Three corners of a machine frame, where an upright post meets a level rail at 90 degrees, need stiffening.
- Post and rail each offer a strip 40 mm wide with an 8 mm slot on its centre line. The two slots lie in one plane and take M8 nuts anywhere along them.
- Each corner may see 50 N m that tries to open or close it.
- At one corner an M8 thumb screw passes down through the rail, on the slot line, 162 mm from the post. Its head is 30 mm across and comes down to 10 mm above the rail.
- Two corners face right and one faces left; one shape should serve all.
- Visible, indoors, within reach of hands.
- 150 a year.

A triangle of 3 mm sheet with two folded flanges is stiff in the plane of the load and needs no tooling. 5052 folds without cracking at an inside radius of one sheet.

The flanges are 40 mm wide, like the strips they lie on. Each has two 9 mm holes on the centre line, 45 and 130 mm from the corner. At the outer screw, 50 N m is a pull of about 385 N, little for an M8.

The flanges end 151 mm from the corner, 7 mm short of the thumb screw's shank. The web stands at one edge, not in the middle, so it passes beside the thumb screw's head and leaves the slot screws open to a key.

Both legs are alike, so a quarter turn makes the right-hand piece a left-hand one.

Hands reach the piece. A full triangle would run out in two sharp 45-degree points, 3 mm past the flanges' ends, one of them beside the thumb screw, so the web is cut off flush with the flanges, 151 mm from the corner. The flanges' free corners, which would be sharp if left square, are rounded to a radius of 5 mm, and all edges are deburred.

The part in FreeCAD (millimetres):

```python
"""Gusset."""

import math

import FreeCAD as App
import Part
from FreeCAD import Vector

X, Y, Z = Vector(1, 0, 0), Vector(0, 1, 0), Vector(0, 0, 1)  # along the rail, across the strips, up the post
CLEAR = {3: 3.4, 4: 4.5, 5: 5.5, 6: 6.6, 8: 9, 10: 11}
GRID = 40
GUSSET, GUSSET_SHEET, GUSSET_HOLES, GUSSET_R = 160, 3, (45, 130), 5


def holes(spots, way, d, depth):
    return [Part.makeCylinder(d / 2, depth, spot, way) for spot in spots]


def flange(start, end, out, up, height, sheet):
    """A square bend of inside radius one sheet, and its wall. Start and end lie on the outer corner; the base stops two sheets short of it."""
    centre = start - out * (2 * sheet) + up * (2 * sheet)
    middle = (out - up) * math.sqrt(0.5)
    outer = [centre - up * (2 * sheet), centre + middle * (2 * sheet), centre + out * (2 * sheet)]
    inner = [centre + out * sheet, centre + middle * sheet, centre - up * sheet]
    top = start + up * height
    profile = Part.Wire([
        Part.Arc(*outer).toShape(),
        Part.makePolygon([outer[-1], top, top - out * sheet, inner[0]]).Edges[0],
        Part.makeLine(top, top - out * sheet),
        Part.makeLine(top - out * sheet, inner[0]),
        Part.Arc(*inner).toShape(),
        Part.makeLine(inner[-1], outer[0]),
    ])
    return Part.Face(profile).extrude(end - start)


t, bend = GUSSET_SHEET, 2 * GUSSET_SHEET
end = GUSSET - bend - t  # flanges and web end flush, without sharp points
corners = [(bend, bend), (end, bend), (end, bend + t), (bend + t, end), (bend, end), (bend, bend)]
web = Part.Face(Part.makePolygon([Vector(x, -GRID / 2, z) for x, z in corners])).extrude(Y * t)
gusset = web.multiFuse([
    flange(Vector(bend + t, -GRID / 2, 0), Vector(end, -GRID / 2, 0), Z * -1, Y, GRID, t),
    flange(Vector(0, -GRID / 2, bend + t), Vector(0, -GRID / 2, end), X * -1, Y, GRID, t),
]).removeSplitter()
free = [e for e in gusset.Edges if e.CenterOfMass.y > GRID / 2 - 0.001 and e.Length < bend]
gusset = gusset.makeFillet(GUSSET_R, free)  # the flanges' free corners
gusset = gusset.cut(
    holes([Vector(x, 0, 0) for x in GUSSET_HOLES], Z, CLEAR[8], t)
    + holes([Vector(0, 0, z) for z in GUSSET_HOLES], X, CLEAR[8], t)
)

result = gusset
Part.show(result)
```
